- The turning core of a flat servo motor: carries the magnets, runs in one bearing and drives a hub on top. 300 a year.
- Heights from the motor's mounting plane:
  - Bearing: inner ring 30 mm bore, 11.5 to 21.5. A clamp ring's spigot fills the bore up to 14.0; its six M2.5 screws come from below on a 24.5 mm circle.
  - Stator: 60 mm bore, 24.7 to 40.7.
  - Magnets: 20, each 16 x 8.2 x 2.5 mm, flat underneath, arched on top to radius 29.5, glued with a 0.05 mm film and slid in from below.
  - Housing roof: 65.5 mm opening, 45.5 to 47.
  - Hub: seats at 48, bore 24 H7, three M4 on a 37 mm circle.
- A 4 mm hose runs up the middle.
- Loads: 2 N m, 770 N downward, 5 rev/s.

The magnets need iron behind them, so the whole piece is C45 steel, turned in one chucking so that journal and shoulder run true. The 30 mm journal is ground to h6, and the piece is nickel-plated.

Twenty flats, 53.9 mm across, are milled after turning: 26.95 + 0.05 + 2.5 puts the magnets' tops at radius 29.5, for a 0.5 mm air gap. Each flat is 8.5 mm wide for an 8.2 mm magnet. A 57 mm collar above the flats stops the magnets at the right height. Below them the shaft narrows to 37 mm, which lets them in and makes the shoulder that rests on the bearing.

The journal ends at 14.3, 0.3 short of the clamp's spigot, so the clamp presses the bearing and not the shaft. A 64 mm rim fills the roof's opening to 0.75 mm, and a 23.96 mm spigot centres the hub. The bore is 19 mm.

CAD program (FreeCAD, mm):

```python
"""Rotor; z = 0 is the journal's lower end, 14.3 above the motor's mounting plane."""

import math

import FreeCAD as App
import Part
from FreeCAD import Vector

PITCH = {2: 0.4, 2.5: 0.45, 3: 0.5, 4: 0.7, 5: 0.8}
DRILL_POINT = 140
EDGE, LEAD_IN, PLAY = 0.4, 0.5, 0.04
TAP_DEPTH = 8
BEARING_D = 30
BEARING_B = 10
BEARING_Z = 11.5
LIP_Z = BEARING_Z + BEARING_B
SHOULDER_D, INNER_SPIGOT, INNER_CIRCLE, INNER_SCREWS = 37, 2.5, 24.5, 6
CORE_BORE = 60
CORE_H = 16
CORE_Z = 24.7
HUB_D = 64
HUB_Z = 48
POLES = 20
MAGNET_T = 2.5
GLUE_T = 0.05
AIR_GAP = 0.5
BORE_D, SPIGOT_D, SPIGOT_H, RIM_T, STOP_D = 19, 24, 2.5, 2.5, 57
DRUM_D = CORE_BORE - 2 * (AIR_GAP + MAGNET_T + GLUE_T)  # across the flats, one for each magnet
ROTOR_Z = BEARING_Z + INNER_SPIGOT + 0.3
ROTOR_H = HUB_Z - ROTOR_Z
SPINDLE_ANGLE = -49
FOOT_CIRCLE = 37


def polar(r, angle):
    return r * math.cos(math.radians(angle)), r * math.sin(math.radians(angle))


def circle_of(d, count, start=0):
    return [polar(d / 2, start + 360 * i / count) for i in range(count)]


def at(points, z):
    return [Vector(x, y, z) for x, y in points]


INNER_HOLES = circle_of(INNER_CIRCLE, INNER_SCREWS)
HUB_HOLES = circle_of(FOOT_CIRCLE, 3, SPINDLE_ANGLE + 60)
JOURNAL_H, DRUM_Z = LIP_Z - ROTOR_Z, CORE_Z - ROTOR_Z
ROTOR_SECTION = [
    (BORE_D, 0, EDGE), (BEARING_D, 0, LEAD_IN), (BEARING_D, JOURNAL_H, 0), (SHOULDER_D, JOURNAL_H, 0),
    (SHOULDER_D, DRUM_Z, 0), (DRUM_D + 1, DRUM_Z, 0), (DRUM_D + 1, DRUM_Z + CORE_H, 0), (STOP_D, DRUM_Z + CORE_H, 0),
    (STOP_D, ROTOR_H - RIM_T, 0), (HUB_D, ROTOR_H - RIM_T, EDGE), (HUB_D, ROTOR_H, LEAD_IN),
    (SPIGOT_D - PLAY, ROTOR_H, 0), (SPIGOT_D - PLAY, ROTOR_H + SPIGOT_H, EDGE), (BORE_D, ROTOR_H + SPIGOT_H, EDGE)]


def turned(section):
    """Revolve a section of (diameter, z, chamfer) corners about Z."""
    corners = [Vector(d / 2, 0, z) for d, z, _ in section]
    points = []
    for i, (_, _, size) in enumerate(section):
        corner = corners[i]
        if size:
            for neighbour in (corners[i - 1], corners[(i + 1) % len(corners)]):
                points.append(corner + (neighbour - corner).normalize() * size)
        else:
            points.append(corner)
    half = Part.Face(Part.makePolygon(points + points[:1]))
    return half.revolve(Vector(0, 0, 0), Vector(0, 0, 1), 360)


def drilled(d, depth):
    """A blind hole with its drill point, from z = 0 down."""
    point = d / 2 / math.tan(math.radians(DRILL_POINT / 2))
    tip = Part.makeCone(0, d / 2, point, Vector(0, 0, -depth - point))
    return Part.makeCylinder(d / 2, depth, Vector(0, 0, -depth)).fuse(tip)


def tapped(size, depth):
    """A blind thread, drilled two pitches deeper."""
    hole = drilled(size - PITCH[size], depth + 2 * PITCH[size])
    thread = Part.makeCylinder(size / 2, depth, Vector(0, 0, -depth))
    return hole.fuse(thread).removeSplitter()


rotor = turned(ROTOR_SECTION)

# flats for the magnets
corner_d = DRUM_D / math.cos(math.pi / POLES)
outline = at(circle_of(corner_d, POLES, 180 / POLES), DRUM_Z)
drum = Part.Face(Part.makePolygon(outline + outline[:1])).extrude(Vector(0, 0, CORE_H))
ring = Part.makeCylinder(STOP_D / 2, CORE_H, Vector(0, 0, DRUM_Z)).cut(drum)
rotor = rotor.cut(ring).removeSplitter()

hub_hole = tapped(4, TAP_DEPTH)
inner_hole = tapped(2.5, TAP_DEPTH).rotated(Vector(0, 0, 0), Vector(1, 0, 0), 180)
for p in at(HUB_HOLES, ROTOR_H):
    rotor = rotor.cut(hub_hole.translated(p))
for p in at(INNER_HOLES, 0):
    rotor = rotor.cut(inner_hole.translated(p))

result = rotor.removeSplitter()
Part.show(result)
```
